- Holds a window in front of a downward-looking camera under a balloon module.
- Datum: the outer face of the camera housing's floor, with heights counted inward.
- Housing: a 14.2 mm hole in a seat 5 mm deep.
- Window: glass, 12 mm across, 1 thick, its outer face at height 0.
- Lens: a nose 6 mm across whose front is at height 2, then a barrel 12 mm across from height 4.5 inward.
- Keep a 75° view open from the centre of the nose's front.
- The housing may be the first thing to touch the ground, at 4 m/s, and the glass mustn't.
- Outdoors, -75 to +40 °C.
- Eight a year.

The glass needs a seat, a centred sleeve and a guard, all round one axis, so the ring is turned from 6061 aluminium. Sleeve and seat come from one chucking.

The sleeve is 14 mm outside, to be bonded in the housing's hole, and 5 long. Its 12.4 mm bore takes the window with 0.2 mm all round, and clears the lens barrel, which enters it by 0.5 mm.

A flange, 16 mm across and 1 thick, lies on the outer face. The window is bonded against its inner side and so stands 1 mm back from whatever the flange touches.

The flange's hole is 6.5 mm, wider than the lens nose. Seen from the nose's centre, 3 mm behind the outer edge, it leaves 94°. The glass still has a 2.75 mm wide seat.

CAD program (CadQuery, mm):

```python
"""Port ring."""

import cadquery as cq

RING_D = 14
RING_LEN = 5
RING_BORE = 12.4
PORT_D = 16
PORT_T = 1
PORT_HOLE = 6.5

RING_SLEEVE = [(RING_D / 2 - 0.3, RING_LEN), (RING_D / 2, RING_LEN - 0.3), (RING_D / 2, 0)]

result = (
    cq.Workplane("XZ")
    .polyline(
        [
            (RING_BORE / 2, RING_LEN),
            *RING_SLEEVE,
            (PORT_D / 2, 0),
            (PORT_D / 2, -PORT_T),
            (PORT_HOLE / 2, -PORT_T),
            (PORT_HOLE / 2, 0),
            (RING_BORE / 2, 0),
        ]
    )
    .close()
    .revolve(360, (0, 0), (0, 1))
)
```
